The lifting arm of our welding positioner has a web on each side, with a flange along its top and bottom edge. I need a stiffener between the flanges, on the outside of each web. It keeps them square to the web during welding, and when work knocks against them.

Datum is the arm's pivot. The stiffener's front face lies 201 ahead of it. There the flanges' inner faces are 401.8 apart. Towards the rear they open, the top one by 1.7° and the bottom one by 5.7°. Both flanges are 12 thick and reach 75 out from the web. The stiffener is welded to web and flanges and painted with the arm. Sixty a year.

This is a plain rectangle, laser-cut from 12 mm S355, the same thickness as the flanges it holds.

It is 75 wide, so it supports each flange right to its free edge and ends flush with it.

The flanges are not parallel, but bevelled ends aren't worth a second operation. I cut the length to the narrower gap, at the front face: 401.8. At the rear face, 12 mm further back, the gap is 12 x (tan 1.7° + tan 5.7°) = 1.6 wider in all, or about 1.2 at the bottom and 0.4 at the top. The fillet welds close that. With square ends the same piece fits the left and the right web.

CAD program (OpenSCAD, mm):

```openscad
// Rib B, the stiffener, lying flat.
//
// The origin is not the arm's pivot but the middle of the front face's top edge:
// X runs down the rib, Y across its width and Z to the rear.

$fn = 96;

ARM_L = 1260;
WEB_IN = 505;
WEB_T = 20;
FLANGE_OUT = 600;
RIB_T = 12;
NOSE_AT = [ARM_L, -21];
NOSE_R = 132;
TOP_SLOPE = 1.7;
BOTTOM_SLOPE = 5.7;
RIB_AT = 195;
RIB_W = FLANGE_OUT - WEB_IN - WEB_T;

function polar(radius, angle, centre = [0, 0]) =
    centre + radius * [cos(angle), sin(angle)];

function web_top(along) =
    let (p = polar(NOSE_R, 90 - TOP_SLOPE, NOSE_AT))
    p[1] + (p[0] - along) * tan(TOP_SLOPE);

function web_bottom(along) =
    let (p = polar(NOSE_R, BOTTOM_SLOPE - 90, NOSE_AT))
    p[1] - (p[0] - along) * tan(BOTTOM_SLOPE);

module flat_bar(length, width, thick) {
    translate([0, -width / 2, 0])
        cube([length, width, thick]);
}

front = RIB_AT + RIB_T / 2;

flat_bar(web_top(front) - web_bottom(front), RIB_W, RIB_T);
```
